A camera of up to 0.93 kg hangs under a drone on four rubber dampers. Design the part between them. Datum: socket axis, at the camera-side face; z up, angles anticlockwise from forward, seen from above.

- Camera plug: 39.6 mm body; three lugs to 43.6 mm, at z 2 to 4. Locked, they span 2–58°, 132–168° and 252–288°. The plug enters 60° further on and turns back against a stop.
- A bought M6 plunger with a 3 mm pin locks it, at −90°, z 6.5.
- Damper necks, 9 mm across and 4 mm long: centres at radius 81.4, z −2.7, at ±52° and ±128°; tops lean out 15°.
- A cap sits at z 19, with M2 screws at radius 26, at 0° and ±155°. Its 41 mm contact board reaches down to z 13.

A 3 g landing pulls with 27 N.

Ring, lugs and arms belong in one stiff piece, or the camera would shake on its joints. I die-cast it in aluminium A380, then drill the holes.

The ring is 50 mm outside with a 44 mm bore, which clears the plug's lugs and the board. At its foot, three inward lugs, 2 mm thick, narrow it to 40 mm. The gaps between them are 60°, 40° and 40°, so the wide plug lug passes only one and the camera enters one way round. A small block above one lug stops the turn.

Four arms, 8 × 3.6 mm, leave near the ring's top and slope down to eyelets set at the dampers' 15°. Each carries 27 / 4 = 6.8 N over 56 mm, which gives about 25 MPa at the ring.

A boss thickens the wall for the plunger, and three small ones take the cap's screws. A drilled dot at the front marks the alignment.

CAD program (CadQuery, mm):

```python
"""Socket frame. Origin on the socket's axis, 65 mm above the brief's datum; x points forward, z up."""

import math
import cadquery as cq

DRAFT = math.tan(math.radians(1))
CAST_DRAFT = math.tan(math.radians(2))
RING_D = 50
RING_BORE = 44
RING_TOP = -46
RING_FOOT = -65
DAMPER_R, DAMPER_Z, DAMPER_TILT, DAMPER_WAYS = 84, -58, 15, (52, -52, 128, -128)
BALL_H = 16
EYELET_D = 19
EYELET_T = 4
EYELET_HOLE = 9
CAP_EARS = [(26 * math.cos(a), 26 * math.sin(a)) for a in map(math.radians, (0, 155, -155))]
LUG_BORE = 40
LUG_T = 2
SOCKET_LUGS = [(-10, 60), (120, 190), (230, 310)]
LUG_STOP = (120.5, 131.5)
INDEX_DOT = (4, 0.5, 1.7)  # drill, and the depths of its shoulder and its point
LATCH_Z = -58.5
LATCH_D = 6


def turn(way):
    return cq.Location((0, 0, 0), (0, 0, 1), way)


def damper_place(way, height=0):
    """On a damper's axis, which leans out at the top."""
    return turn(way) * cq.Location((DAMPER_R, 0, DAMPER_Z), (0, 1, 0), DAMPER_TILT) * cq.Location((0, 0, height))


EYELET_Z = (BALL_H + EYELET_T) / 2


def eyelet_point(way, height, x=0, y=0):
    return (damper_place(way, height) * cq.Location((x, y, 0))).toTuple()[0]


def cast_bar(path, width, thick):
    """A bar with bevelled edges that runs through the points of path."""
    points = [cq.Vector(*p) for p in path]
    ways = [(b - a).normalized() for a, b in zip(points, points[1:])]
    sections = []
    for p, a, b in zip(points, ways[:1] + ways, ways + ways[-1:]):
        way = a + b
        flat = cq.Vector(way.x, way.y, 0)
        # the slope stretches the upright section
        top = thick / 2 * way.Length / flat.Length
        half = [(width / 2, 0.7), (width / 2 - 0.8, top), (0.8 - width / 2, top), (-width / 2, 0.7)]
        corners = half + [(x, -y) for x, y in reversed(half)]
        plane = cq.Plane(p, cq.Vector(-way.y, way.x, 0), flat)
        sections.append(cq.Workplane(plane).polyline(corners).close().val())
    return cq.Workplane(obj=cq.Solid.makeLoft(sections, True))


BAR_W, BAR_T = 8, 3.6
FRAME_ARMS = [
    [
        *[(turn(way) * cq.Location((r, 0, RING_TOP - 2.5))).toTuple()[0] for r in (RING_BORE / 2 + 1, 46)],
        eyelet_point(way, -EYELET_Z, -13),
        eyelet_point(way, -EYELET_Z, -6),
    ]
    for way in DAMPER_WAYS
]


def bayonet_lug(start, end, inner, outer, low, high):
    return (
        cq.Workplane("XZ")
        .polyline([(inner / 2, low), (outer / 2, low), (outer / 2, high), (inner / 2, high)])
        .close()
        .revolve(end - start, (0, 0), (0, 1))
        .rotate((0, 0, 0), (0, 0, 1), start)
    )


parting = RING_TOP - 2.5
frame = (
    cq.Workplane("YZ")
    .polyline([
        (0, RING_FOOT),
        (RING_D / 2 - 0.4, RING_FOOT),
        (RING_D / 2, parting),
        (RING_D / 2 - 0.1, RING_TOP),
        (0, RING_TOP),
    ])
    .close()
    .revolve(360, (0, 0), (0, 1))
)
for path in FRAME_ARMS:
    frame = frame.union(cast_bar(path, BAR_W, BAR_T))

# ears of the cap
ear = (
    cq.Workplane("XZ")
    .polyline([
        (0, RING_TOP - 7),
        (3 - CAST_DRAFT * 4.5, RING_TOP - 7),
        (3, parting),
        (3 - CAST_DRAFT * 2.5, RING_TOP),
        (0, RING_TOP),
    ])
    .close()
    .revolve(360, (0, 0), (0, 1))
)
for x, y in CAP_EARS:
    frame = frame.union(ear.translate((x, y, 0)))

# boss of the latch
boss_h = parting - (RING_FOOT + 0.5)
by = CAST_DRAFT * boss_h
boss_root = cq.Sketch().rect(12, 9).vertices().fillet(1.5).reset()
boss_end = cq.Sketch().rect(12 - 2 * by, 9 - 2 * by).vertices().fillet(1.5 - by).reset()
boss = (
    cq.Workplane("XY", origin=(0, -RING_D / 2, parting))
    .placeSketch(boss_root, boss_end.moved(cq.Location((0, 0, -boss_h))))
    .loft(ruled=True)
)
frame = frame.union(boss)

# bore, with its bayonet lugs
bore_h = RING_TOP + 1 - RING_FOOT
frame = frame.cut(
    cq.Workplane(
        obj=cq.Solid.makeCone(RING_BORE / 2, RING_BORE / 2 + DRAFT * bore_h, bore_h, cq.Vector(0, 0, RING_FOOT))
    )
)
for start, end in SOCKET_LUGS:
    frame = frame.union(bayonet_lug(start, end, LUG_BORE, RING_BORE + 2, RING_FOOT, RING_FOOT + LUG_T))
frame = frame.union(
    bayonet_lug(*LUG_STOP, LUG_BORE + 0.2, RING_BORE + 2, RING_FOOT + LUG_T, RING_FOOT + 2 * LUG_T)
)

# eyelets of the dampers, with a rounded rim
rim, rim_r = EYELET_D / 2 + 0.2, 1.5
lean = math.atan2(1, EYELET_T / 2)
reach = rim_r * math.tan(lean)
rim_x, rim_z = rim - reach * math.sin(lean), reach * math.cos(lean)
eyelet = (
    cq.Workplane("XZ")
    .moveTo(EYELET_HOLE / 2, -EYELET_T / 2)
    .lineTo(EYELET_D / 2 - 0.8, -EYELET_T / 2)
    .lineTo(rim_x, -rim_z)
    .threePointArc((rim - rim_r * (1 / math.cos(lean) - 1), 0), (rim_x, rim_z))
    .lineTo(EYELET_D / 2 - 0.8, EYELET_T / 2)
    .lineTo(EYELET_HOLE / 2, EYELET_T / 2)
    .close()
    .revolve(360, (0, 0), (0, 1))
)
for way in DAMPER_WAYS:
    frame = frame.union(cq.Workplane(obj=eyelet.val().moved(damper_place(way, -EYELET_Z))))

# screw holes, latch hole and index dot
screws = cq.Workplane("XY", origin=(0, 0, RING_TOP)).pushPoints(CAP_EARS).circle(1).extrude(-7)
latch = (
    cq.Workplane("XZ", origin=(0, 1 - RING_BORE / 2, LATCH_Z))
    .circle(LATCH_D / 2)
    .extrude(RING_D - RING_BORE / 2 + 1)
)
dot = (
    cq.Workplane("XY", origin=(RING_D / 2, 0, LATCH_Z))
    .polyline([(-INDEX_DOT[2], 0), (-INDEX_DOT[1], INDEX_DOT[0] / 2), (0, INDEX_DOT[0] / 2), (0, 0)])
    .close()
    .revolve(360, (0, 0), (1, 0))
)
frame = frame.cut(screws).cut(latch).cut(dot)

result = frame
```
